This is the lower cross member of a log grab's carrier frame, between the boom in the middle and a loader bracket at each side. x runs from the frame's middle; heights are from the member's underside.

- The boom's side plates weld to its front and top, outer faces at x = ±123 mm.
- Foot plates weld under its ends, outer faces at x = ±520 mm.
- Side panels lie flat on its rear face.
- One M16 bracket bolt each side at x = ±418 mm, height 27 mm, runs to the rear; its head must be reachable with a spanner.
- A spare M16 hole each side at x = ±293 mm, same height.
- The boom pushes it rearward with 28 kN; each bracket takes half.
- Outdoors, with road salt; hot-dip galvanized with the frame.
- 150 a year.

The member is a beam loaded at the boom and held at the bolts, about 300 mm further out on each side. That makes 14 kN x 0.3 m = 4.2 kNm. A square tube 80 x 80 x 5 has a section modulus of 34 cm³, so it sees about 124 MPa in S355, without counting the panels.

A tube also gives flat faces for boom, feet and panels. It is sawn to 1,040 mm, flush with the feet. Both ends stay open: zinc runs in and out there, and the bolts go in there too, 102 mm from the end.

The four 17 mm holes pass through the rear wall only, so the front wall stays whole. At 27 mm height the bolt's 30 mm washer lies clear of the tube's floor by 7 mm.

CAD program (FreeCAD, mm):

```python
"""Lower tube. The origin is at the centre of its section, 40 mm above the underside; y points forward, z up.
FRAME_BOTTOM and LOWER_ROW are heights from the bottom of the feet."""

import FreeCAD as App
import Part
from FreeCAD import Vector

FRAME_W = 1040
FRAME_BOTTOM = 145
TUBE, TUBE_WALL, TUBE_R = 80, 5, 7
FRAME_X = FRAME_W / 2
BOLT_HOLE = 17
LOWER_ROW = 172
EYE_BOLT_X = 418
SPARE_X = (293, 373)
LOWER_HOLES = (SPARE_X[0], EYE_BOLT_X)
LOWER_TUBE_Z = FRAME_BOTTOM + TUBE / 2
holes = LOWER_HOLES
hole_z = LOWER_ROW - LOWER_TUBE_Z


def rounded_bar(size, radius):
    """Square bar along x, centred on the origin, with its long edges rounded."""
    bar = Part.makeBox(FRAME_W, size, size, Vector(-FRAME_X, -size / 2, -size / 2))
    return bar.makeFillet(radius, [e for e in bar.Edges if e.BoundBox.XLength > FRAME_X])


tube = rounded_bar(TUBE, TUBE_R).cut(rounded_bar(TUBE - 2 * TUBE_WALL, TUBE_R - TUBE_WALL))
for x in holes:
    for s in (1, -1):
        tube = tube.cut(Part.makeCylinder(BOLT_HOLE / 2, TUBE, Vector(s * x, 0, hole_z), Vector(0, -1, 0)))

result = tube
Part.show(result)
```
